Our tube furnace splits into two halves, and each half has a sheet cover at either end. We need a lining for the half-round notch through which the tube passes.

Take sizes from the tube's axis and the cover's outer face. The cover is 1 mm mild steel with a half hole of 95 mm diameter. Its front lip lies 2 to 3 mm behind the parting plane, reaches 44 mm inward and is notched to the same 95 mm. The heater's fibre lining begins 49 mm inward and may be very hot: on the door's half, the sheet casing round it reaches about 380 °C.

Cooling air flows between the heater's casing and its outer skin. Without a wall round the notch it would blow straight onto the tube. The tube is 80 mm in diameter, and the heater travels 200 mm along it, so nothing may stand inside the 95 mm circle. With four covers to a furnace, that makes 160 pieces a year.

A rolled strip is enough, since the wall only guides air. It is 1 mm DC01, the cover's own steel, so the two can be TIG welded and then powder coated as one piece.

The strip is cut by laser, 43 mm wide, and rolled to 95 mm inside. It continues the edge of the cover's hole and leaves (95 − 80) / 2 = 7.5 mm to the tube all round. It starts under the 1 mm cover sheet and ends level with the lip, 44 mm in. The last 5 mm to the fibre stay open, so the painted steel does not touch the hot lining. It still takes heat from the lining and the tube. Ordinary polyester powder lasts to about 200 °C at most, so cover and collar need a silicone powder rated for 550 °C.

It spans 170°, not a full half circle. Each end stops 5° short, which puts it 47.5 × sin 5° = 4.1 mm behind the parting plane and 1.1 mm behind the lip. A full 180° would run into the lip.

The model, in CadQuery:

```python
"""Cover collar."""

import cadquery as cq

SHELL_T = 1
LIP_H, COLLAR_D, COLLAR_START = 44, 95, 5


def make_cover_collar():
    """A rolled strip that lines the end cover's notch."""
    section = [(COLLAR_D / 2, -LIP_H), (COLLAR_D / 2 + SHELL_T, -LIP_H), (COLLAR_D / 2 + SHELL_T, -SHELL_T), (COLLAR_D / 2, -SHELL_T)]
    return (
        cq.Workplane("XZ")
        .polyline(section)
        .close()
        .revolve(180 - 2 * COLLAR_START, (0, 0, 0), (0, 1, 0))
        .rotate((0, 0, 0), (0, 0, 1), COLLAR_START)
    )


result = make_cover_collar()
```
